- Pads the top rear of an ophthalmoscope head, where the clinician rests it on the brow or on spectacles with up to 50 N.
- Datum: z up from the head's foot, y toward the clinician, x from the centre line.
- The rigid cover behind it: back face at y 12 with 2 mm edge radii; sides leaning in 4 degrees toward the back; half width 21.3 at z 64, narrowing upward; top at z 84.4 with 3.4 mm corners.
- Openings for a finger wheel in the cover's sides end at about z 57.
- The view passes at z 63 through a 6 mm glass set flush in the cover.
- Two screw heads lie in open wells at x ±12, z 78. They should be hidden, yet reachable for repair.
- 50,000 a year, for dry indoor use.

Skin and spectacle lenses call for something soft, so this is a nitrile rubber moulding. It's a cap that follows the cover: 2 mm thick over the back, where the brow presses, and 0.8 mm round the edge, where it only has to hold its place. The edge reaches forward to y 8.5, enough to wrap the corner.

It starts at z 57, just where the wheel's openings end, so it doesn't get in the finger's way. The eye opening flares from about 7 mm at the cover to 9 mm outside. That leaves the 6 mm glass clear and gives no sharp rim near the eye.

The back runs unbroken over both screw wells. I stick the cap on with self-adhesive, so a repairer peels it off to reach the screws.

The part in FreeCAD (millimetres):

```python
"""Brow bumper."""

from math import radians, sqrt, tan
import FreeCAD as App
import Part
from FreeCAD import Vector

SPLIT_Y = 6
BACK_Y = 12
CREASE = (43.3, 23.9)  # z, half width
TEMPLE = (64, 21.3)
BROW = (86, 18.8)
TOP_Z, TOP_R, TOP_EDGE_R, BACK_EDGE_R, BACK_DRAFT = 84.4, 190, 3.4, 2, 4
BUMPER_Z, BUMPER_Y, BUMPER_LIP, BUMPER_T, EYE_D = 57, 8.5, 0.8, 2, 9
SIGHT_Z = 63


def outline(inset, y):
    """The shell above its crease as seen from the front, or what lies so far inside it."""
    waist, temple, brow = [Vector(row[1] - inset, y, row[0]) for row in (CREASE, TEMPLE, BROW)]
    side = Part.Circle(waist, temple, brow)
    side_centre, side_r = side.Center, side.Radius
    top_centre, top_r = Vector(0, y, TOP_Z - TOP_R), TOP_R - inset
    edge_r = TOP_EDGE_R - inset

    # the corner arc touches the top from within and the hollow side from without
    span = side_centre - top_centre
    distance = span.Length
    along = ((top_r - edge_r) ** 2 - (side_r + edge_r) ** 2 + distance ** 2) / (2 * distance)
    across = sqrt((top_r - edge_r) ** 2 - along ** 2)
    span.normalize()
    centre = top_centre + span * along + Vector(-span.z, 0, span.x) * across
    up = (centre - top_centre).normalize()
    out = (side_centre - centre).normalize()
    side_end = centre + out * edge_r
    corner = centre + (up + out).normalize() * edge_r
    top_end = centre + up * edge_r

    def other(point):
        return Vector(-point.x, point.y, point.z)

    curves = [
        Part.LineSegment(other(waist), waist),
        Part.Arc(waist, temple, side_end),
        Part.Arc(side_end, corner, top_end),
        Part.Arc(top_end, Vector(0, y, TOP_Z - inset), other(top_end)),
        Part.Arc(other(top_end), other(corner), other(side_end)),
        Part.Arc(other(side_end), other(temple), other(waist)),
    ]
    return Part.Wire([curve.toShape() for curve in curves])


def rear_body(inset, back_y):
    """That outline, carried back with draft to a rounded edge."""
    depth = back_y - SPLIT_Y
    back = outline(inset + depth * tan(radians(BACK_DRAFT)), back_y)
    body = Part.makeLoft([outline(inset, SPLIT_Y), back], True)
    # the sides and top of the back face, without its straight foot
    edges = [
        edge for edge in body.Edges
        if edge.CenterOfMass.y > back_y - 0.01 and edge.CenterOfMass.z > CREASE[0] + 0.01
    ]
    return body.makeFillet(BACK_EDGE_R - inset, edges)


# the part of the body behind BUMPER_Y and above a floor that rises 2 degrees to the rear
profile = Part.makePolygon([
    Vector(-40, BUMPER_Y, BUMPER_Z),
    Vector(-40, BUMPER_Y + 10, BUMPER_Z + 10 * tan(radians(2))),
    Vector(-40, BUMPER_Y + 10, BROW[0] + 10),
    Vector(-40, BUMPER_Y, BROW[0] + 10),
    Vector(-40, BUMPER_Y, BUMPER_Z),
])
keep = Part.Face(profile).extrude(Vector(80, 0, 0))

eye = Part.makeCone(
    EYE_D / 2,
    EYE_D / 2 - BUMPER_T * tan(radians(25)),
    BUMPER_T,
    Vector(0, BACK_Y + BUMPER_T, SIGHT_Z),
    Vector(0, -1, 0),
)

bumper = (
    rear_body(-BUMPER_LIP, BACK_Y + BUMPER_T)
    .common(keep)
    .cut(rear_body(0, BACK_Y))
    .cut(eye)
)

result = bumper
Part.show(result)
```
